Under the floor plate of a hospital cart hangs a mains transformer, 132 mm across and 50 mm deep, at the cart's middle; a cover must keep fingers and mop water off it, and come away from below for service. The plate's underside is 122 mm above the ground, of which 50 mm must stay free, and its vents, which let the heat rise, reach x = ±123 mm between y = −80 and 64 mm. Two pillars with M4 threads end 55 mm below the plate at x = 0, y = −140 and 112 mm, and castors sweep a radius of 105 mm about x = ±200, y = ±212 mm; 60 covers are needed a year.

A shallow open tub is what vacuum forming does well, and its simple tool suits 60 a year. The material is ABS with a 2.6 mm wall and 3° of draft, painted afterwards. At a sharp edge between floor and walls a formed sheet would go thin, so that edge has a radius of 5 mm inside and 7.6 mm outside, all the way round; pillars and transformer stand well clear of it.

The rim is 252 mm wide, so its inside just takes in the vents, and it runs from y = −190 to 139 mm. A plain front corner would lie 77 mm from the castor's axis, inside its sweep. Both front corners are therefore stepped back, down to a nose 150 mm wide.

The floor rests on the two pillars, with a 4.5 mm hole at each, and its underside is 64 mm above the ground. The rim stops 0.4 mm short of the plate, so the pillars and not the rim set the height.

The model, in CadQuery:

```python
"""Belly pan."""

import math
import cadquery as cq

LIGHT_WALL = 2.6
CLEARANCE = {3: 3.4, 4: 4.5, 5: 5.5, 6: 6.6, 8: 9, 10: 11}


class LITTLE_CASTOR:
    height = 122


DESK_FLOOR_Z = LITTLE_CASTOR.height
TUB = {"half": 126, "front": -190, "nose": 75, "notch": (84, -144), "shoulder": -128, "rear": 139, "pillar": 55, "draft": 3, "edge": 5}  # its front corners are notched round the castors; edge: radius inside, between floor and walls
TUB_PILLARS = ((0, -140), (0, 112))


def sin(degrees):
    return math.sin(math.radians(degrees))


def cos(degrees):
    return math.cos(math.radians(degrees))


def tan(degrees):
    return math.tan(math.radians(degrees))


def outline(points):
    """A closed outline through (u, v, corner radius)."""
    corners = [p[:2] for p in points]
    sketch = cq.Sketch().polygon([*corners, corners[0]])
    for u, v, radius in points:
        sketch = sketch.reset().vertices(cq.selectors.NearestToPointSelector((u, v, 0))).fillet(radius)
    return sketch.reset()


def meeting(edges):
    """The corners between neighbouring edges, each given as (a point, the way it faces, how far it is moved that way)."""
    lines = [(cos(a), sin(a), p[0] * cos(a) + p[1] * sin(a) + moved) for p, a, moved in edges]
    return [((c * e - f * b) / (a * e - d * b), (a * f - d * c) / (a * e - d * b)) for (a, b, c), (d, e, f) in zip(lines, lines[1:] + lines[:1])]


TUB_FLOOR, TUB_TOP = DESK_FLOOR_Z - TUB["pillar"], DESK_FLOOR_Z - 0.4


def tub_plan(z, inset):
    t = TUB
    right = [(t["nose"], t["front"], 10 - inset), (*t["notch"], 20 + inset), (t["half"], t["shoulder"], 10 - inset), (t["half"], t["rear"], 10 - inset)]
    rim = right + [(-x, y, r) for x, y, r in right[::-1]]
    moved = (z - TUB_TOP) * tan(t["draft"]) - inset
    edges = [(a, math.degrees(math.atan2(a[0] - b[0], b[1] - a[1])), moved) for a, b in zip(rim[-1:] + rim, rim)]
    return outline([(*p, r) for p, (_, _, r) in zip(meeting(edges), rim)])


def tub_skin(inset=0, past=0):
    levels = (TUB_FLOOR - LIGHT_WALL + inset, TUB_TOP + past)
    return (
        cq.Workplane("XY")
        .placeSketch(*[tub_plan(z, inset).moved(cq.Location(cq.Vector(0, 0, z))) for z in levels])
        .loft(ruled=True)
        .faces("<Z")
        .edges()
        .fillet(TUB["edge"] + LIGHT_WALL - inset)  # a formed sheet would go thin at a sharp edge
    )


tub_holes = (
    cq.Workplane("XY", origin=(0, 0, TUB_FLOOR - LIGHT_WALL))
    .pushPoints(TUB_PILLARS)
    .circle(CLEARANCE[4] / 2)
    .extrude(LIGHT_WALL + 1)
)

pan = tub_skin().cut(tub_skin(LIGHT_WALL, 1)).cut(tub_holes)

result = pan
```
